A child pushes this wheel onto the end of a toy car's rear axle, and it must then stay put and turn with the axle. Two a car, 100,000 a year.

Measure from a plane 157 from the car's centre plane, inboard being negative. The axle is a 2 mm plated wire with 0.3 chamfers; its end lies at -7. The bearing's flange, 4.5 across, faces the wheel at -18.1, and the two wheels together should leave about 1 mm of end float. The wing tip behind it starts at -18.5. Nothing may stand further out than +20.

The axle's centre is 19.5 above the floor. Each wheel carries about 0.5 N on smooth floors and must run true. Push-on force by hand: 55 N at most.

The axle height makes the wheel 39 across. Polypropylene is tough and lets a hub stretch over the wire without cracking. It is moulded with the gate on the axis, so that the plastic spreads evenly and the tread runs true.

The hub sets two positions. A shoulder at -7 stops the wire, so the child can't push the wheel on too far. The hub's inner end at -17.6 leaves 0.5 to the bearing flange, or 1 mm over both wheels.

A plain tight bore would vary too much in force. Three lands, 0.2 wide with 0.1 interference across, grip over 6 mm. At about 8 N for each millimetre, that is 48 N, to be tested.

The tread is 10 wide and 1.8 thick, on a 2.2 face with three 4.5 spokes. A 22 drum runs inboard to -17, cored out round the hub to keep the walls even.

CAD program (CadQuery, mm):

```python
"""Rear wheel. The outer face lies on z = 0. The drum is cored from inboard"""

import math
import cadquery as cq

DRAFT = 0.7  # degrees at least, on the tread, drum, hub and core; the grip, windows and nub are straight
SLOPE = math.tan(math.radians(DRAFT))
WALL = 1.5
CRUSH = 0.1
CRUSH_RIBS = 3
LAND_W, LAND_RELIEF = 0.2, 0.05  # the hub grips the wire by narrow lands
WHEEL_D = 39
TRACK = 304
AXLE_D = 2
REAR_W, TREAD, FACE = 10, 1.8, 2.2
DRUM_D, DRUM_L, WINDOW_D, SPOKE_W, SPOKES = 22, 17, 32.5, 4.5, 3
HUB_D, HUB_NUB, HUB_L = 5, 2.2, 17.6
AXLE_L, HUB_GRIP, HUB_CORE, HUB_CORE_END = 300, 6, 1.2, 2.5  # the axle ends on a shoulder in each hub, which is cored beyond it
HUB_END = (TRACK + REAR_W - AXLE_L) / 2


def landed_bore(d, grip):
    """A hub's bore for a wire of d, from z = 0 down: its lands crush under some 8 N for each millimetre of grip"""
    lands = cq.Workplane("XY").polarArray(d / 2, 0, 360, CRUSH_RIBS).rect(1, LAND_W).extrude(-grip)
    core = cq.Workplane("XY").circle((d - CRUSH) / 2).extrude(-grip)
    return cq.Workplane("XY").circle(d / 2 + LAND_RELIEF).extrude(-grip).cut(lands).union(core)


rim, drum, hub, bore = WHEEL_D / 2, DRUM_D / 2, HUB_D / 2, (AXLE_D - CRUSH) / 2
section = (
    cq.Sketch()
    .polygon([
        (0, HUB_NUB), (hub, HUB_NUB), (hub, -0.3), (drum - WALL, -0.3), (drum - WALL, 0), (rim - SLOPE * REAR_W, 0), (rim, -REAR_W),
        (rim - TREAD, -REAR_W), (rim - TREAD - SLOPE * REAR_W, -FACE), (drum, -FACE), (drum - SLOPE * DRUM_L, -DRUM_L),
        (drum - WALL, -DRUM_L), (drum - WALL - SLOPE * DRUM_L, -FACE), (hub + SLOPE * HUB_L, -FACE), (hub - 0.2, -HUB_L),
        (bore + 0.6, -HUB_L), (bore + 0.25, 0.4 - HUB_L), (bore + 0.15, -HUB_END - HUB_GRIP - 0.5), (bore, -HUB_END - HUB_GRIP),
        (bore, -HUB_END), (HUB_CORE / 2, -HUB_END), (HUB_CORE / 2 - SLOPE * HUB_END, -HUB_CORE_END), (0, -HUB_CORE_END), (0, HUB_NUB),
    ])
    .vertices(cq.selectors.NearestToPointSelector((rim - SLOPE * REAR_W, 0, 0)))
    .fillet(0.8)
    .reset()
    .vertices(cq.selectors.NearestToPointSelector((hub, HUB_NUB, 0)))
    .fillet(0.4)
    .reset()
)
spokes = (
    cq.Workplane("XY")
    .polarArray((drum + WINDOW_D / 2) / 2, 0, 360, SPOKES)
    .rect(drum, SPOKE_W)
    .extrude(-FACE)
)
windows = cq.Workplane("XY").circle(WINDOW_D / 2).circle(drum).extrude(-FACE).cut(spokes)

result = (
    cq.Workplane("XZ")
    .placeSketch(section)
    .revolve(360, (0, 0, 0), (0, 1, 0))
    .cut(landed_bore(AXLE_D, HUB_GRIP + 0.5).translate((0, 0, -HUB_END)))
    .cut(windows)
)
```
